Both ends of a teaching robot's 140 mm wide body need closing with a part that meets table legs between the wheels, with 1.36 kg arriving at 0.76 m/s (0.39 J), and that gives users places for sensors on M3 and smaller screws, some of them looking obliquely up or down. Taking the middle of its outer face as datum, with x across, y up and z into the robot, it slides over two side frames 36 mm high, with M3 threads above and below at x ±64, z 17; the frames' ends reach out to z 2 at y ±10.4 and widen at 35 degrees to the horizontal up to y ±16.7 at z 11. The top and bottom panels, 39 mm apart over their outsides, begin at z 20, and the yearly need is 4,000, with the same part at front and rear.

Five faces folded from one 1.5 mm 5052-H32 strip follow the frames: an upright face, two 35 degree slopes and two lips. Screwed down, the lips stop at z 19.8, 0.2 mm short of the panels, and lie flush with them. The folds stiffen the face. It may still dent on a table leg, but four screws change it.

One slope has nine 3.2 mm holes at 15 mm pitch. Turned over, the same part points that row up or down, so one part serves both ends. Each lip has seven more at 18 mm. The face has an 8 mm and two 5 mm bores, each ringed by 2.5 mm holes on a 17 mm circle, and two 3.2 mm holes 37 mm apart.

Six of the ring holes end about 0.1 mm from a bend, so they are drilled after bending; the laser cuts the rest. The lips' inner edges have a 0.3 mm lead-in to start them over the frames. Folded to the frames' own shape, the lips would be 36 mm apart inside, the very height of the frames, and a fold bent slightly too far would make them jam. So both folds beside the face are bent 1 degree open, to 54 instead of 55: the lips' edges stand about 0.6 mm wider than the frames, until the four screws draw them down.

The part in build123d (millimetres):

```python
"""Bumper. Five faces, the upright one on z = 0; only the slope at +y has holes."""

import math
from build123d import *

BOX_L, BOX_W, BOX_H = 192, 140, 39
SHEET, BEND_R = 1.5, 1.5
M3_CLEAR = 3.4
SPARE_D = 3.2
BUMPER_SCREW_X = 79
SCREW_Y = 64
PANEL_L, CORNER_R = 152, 2
SEAM = 0.2  # set by the play of the screws in their holes
SLOPE_RUN, SLOPE_ANGLE = 11.5, 35
LIP_REACH = (BOX_L - PANEL_L) / 2 - SEAM  # from the face to the edge of a lip
FACE_HALF = BOX_H / 2 - SLOPE_RUN * math.tan(math.radians(SLOPE_ANGLE))
LIP_HOLE_X, LIP_HOLES, LIP_PITCH = 80, 7, 18
SLOPE_HOLES, SLOPE_PITCH = 9, 15
MOUNT_CIRCLE, MOUNT_HOLE_D = 17, 2.5
FACE_MOUNTS = [(0, 8, 8), (-45, 5, 4), (45, 5, 4)]  # place, bore, small holes round it
FACE_HOLE_PITCH = 37
LIP_SPREAD = 1  # degrees: the lips are bent open, 0.6 wider than the frames, until their screws draw them down
LEAD_IN = 0.3  # on the lips and on the ends of the flanges that they slide over
SIDES = (-1, 1)


def tan(degrees):
    return math.tan(math.radians(degrees))


def row(count, pitch):
    return [(k - (count - 1) / 2) * pitch for k in range(count)]


def bumper_line(depth):
    """Corners of the bumper's section, that deep under its outer skin."""
    half = [(FACE_HALF - depth * tan((90 - SLOPE_ANGLE) / 2), depth),
            (BOX_H / 2 - depth, SLOPE_RUN + depth * tan(SLOPE_ANGLE / 2)), (BOX_H / 2 - depth, LIP_REACH)]
    return [(-y, z) for y, z in reversed(half)] + half


outer, inner = bumper_line(0), bumper_line(SHEET)
slope = Plane((0, (FACE_HALF + BOX_H / 2) / 2, SLOPE_RUN / 2), x_dir=(1, 0, 0), z_dir=(0, 1, -tan(SLOPE_ANGLE)))
with BuildPart() as bumper:
    with BuildSketch(Plane.YZ):
        with BuildLine():
            FilletPolyline(*outer, radius=BEND_R + SHEET)
            FilletPolyline(*inner, radius=BEND_R)
            Line(outer[0], inner[0])
            Line(outer[-1], inner[-1])
        make_face()
    extrude(amount=BOX_W / 2, both=True)
    fillet(bumper.edges().filter_by(Axis.Y).group_by(Axis.Z)[-1], CORNER_R)
    chamfer(bumper.edges().filter_by(Axis.X).group_by(Axis.Z)[-1].sort_by(Axis.Y)[1:3], LEAD_IN)
    with BuildSketch():
        for x, bore, count in FACE_MOUNTS:
            with Locations((x, 0)):
                Circle(bore / 2)
                with PolarLocations(MOUNT_CIRCLE / 2, count):
                    Circle(MOUNT_HOLE_D / 2)
        with GridLocations(FACE_HOLE_PITCH, 0, 2, 1):
            Circle(SPARE_D / 2)
    extrude(amount=SHEET, mode=Mode.SUBTRACT)
    with BuildSketch(slope):
        with GridLocations(SLOPE_PITCH, 0, SLOPE_HOLES, 1):
            Circle(SPARE_D / 2)
    extrude(amount=-SHEET, mode=Mode.SUBTRACT)
    with BuildSketch(Plane.XZ):
        with Locations(*[(x, BOX_L / 2 - LIP_HOLE_X) for x in row(LIP_HOLES, LIP_PITCH)]):
            Circle(SPARE_D / 2)
        with Locations(*[(side * SCREW_Y, BOX_L / 2 - BUMPER_SCREW_X) for side in SIDES]):
            Circle(M3_CLEAR / 2)
    extrude(amount=BOX_H, both=True, mode=Mode.SUBTRACT)
    # So far it is as the screws hold it; now each slope turns outward with its lip, about the centre of the fold beside the face
    fold_y, fold_z = bumper_line(BEND_R + SHEET)[3]
    for side in SIDES:
        fold = Plane((0, side * fold_y, fold_z), x_dir=(1, 0, 0), z_dir=(0, side, tan((90 - SLOPE_ANGLE) / 2)))
        spread = split(bumper.part.rotate(Axis(fold.origin, (1, 0, 0)), -side * LIP_SPREAD), bisect_by=fold, keep=Keep.TOP, mode=Mode.PRIVATE)
        split(bisect_by=fold, keep=Keep.BOTTOM)
        add(spread)

result = bumper.part
```
